The core of a low-inertia servo rotor is a 50.8 mm stack of identical sheets, 100 to a motor and 600,000 a year, pressed on a shaft seat of 24.04 mm. It carries eight magnets round its rim in each of two rows, each magnet 16.2 mm wide with a flat back 21 mm from the shaft's axis and an outer face at 25.1 mm; the rear half of the stack is turned by 7.5 degrees against the front. The sheets lead the magnets' flux from pole to pole, pass 10.2 Nm to the shaft and turn at 5000 rpm.

The magnets turn with the core, so its flux is nearly steady and 0.5 mm sheet is thin enough. I take M400-50A, bought with insulation on both faces. At 600,000 a year a progressive die pierces and blanks it. The bore is 24 mm, which gives 0.04 mm of interference on the shaft, and the press fit alone carries the torque.

The outline has eight flats, each 16.3 mm wide, for the bonded magnets. Between each two stands a nib 0.8 mm high, which places the magnets while the adhesive cures and leaves 0.05 mm a side. The nibs stay well below the magnets' outer face, so little flux leaks through them.

Eight 4 mm holes lie at 16.3 mm radius, under the middles of the poles. They take about 39 g out of the stack, and leave more than 2 mm of steel to the bore and to the flats.

The model, in build123d:

```python
"""Rotor lamination."""

from math import cos, radians, sin, tan
from build123d import *

CORE_SEAT_D = 24
STACK_L = 50.8
POLES = 8
MAGNET_W = 16.2
MAGNET_SEAT_R = 21
NIB_H = 0.8
ROTOR_LAMINATIONS = 100
ROTOR_LAMINATION_T = STACK_L / ROTOR_LAMINATIONS  # 0.5 mm strip
CORE_HOLE_D, CORE_HOLE_R = 4, 16.3


def spun(point, angle):
    """A point (x, y, ...) turned about the origin."""
    x, y, *rest = point
    c, s = cos(radians(angle)), sin(radians(angle))
    return (x * c - y * s, x * s + y * c, *rest)


def corner_arc(before, corner, after, radius):
    """Start, middle and end of the arc that rounds a corner."""
    back, ahead = (before - corner).normalized(), (after - corner).normalized()
    half_angle = radians(back.get_angle(ahead)) / 2
    reach = radius / tan(half_angle)
    middle = corner + (back + ahead).normalized() * (radius / sin(half_angle) - radius)
    return corner + back * reach, middle, corner + ahead * reach


def outline(corners, plane=Plane.XY):
    """A sketch through corners (x, y) or (x, y, radius)."""
    points = [Vector(c[0], c[1]) for c in corners]
    arcs = [
        corner_arc(points[k - 1], points[k], points[(k + 1) % len(points)], c[2]) if len(c) > 2 else (points[k],)
        for k, c in enumerate(corners)
    ]
    with BuildSketch(plane) as sketch:
        with BuildLine():
            for k, arc in enumerate(arcs):
                Line(arcs[k - 1][-1], arc[0])
                if len(arc) > 1:
                    ThreePointArc(*arc)
        make_face()
    return sketch.sketch


def core_outline():
    """Eight flat seats, with a nib between each two that places the magnets."""
    edge = MAGNET_W / 2 + 0.05
    seat = [(MAGNET_SEAT_R + NIB_H, -edge, 0.3), (MAGNET_SEAT_R, -edge, 0.3), (MAGNET_SEAT_R, edge, 0.3), (MAGNET_SEAT_R + NIB_H, edge, 0.3)]
    return [spun(corner, pole * 360 / POLES) for pole in range(POLES) for corner in seat]


with BuildPart() as lamination:
    extrude(outline(core_outline()), ROTOR_LAMINATION_T)
    Hole(CORE_SEAT_D / 2)
    with PolarLocations(CORE_HOLE_R, POLES):
        Hole(CORE_HOLE_D / 2)

result = lamination.part
```
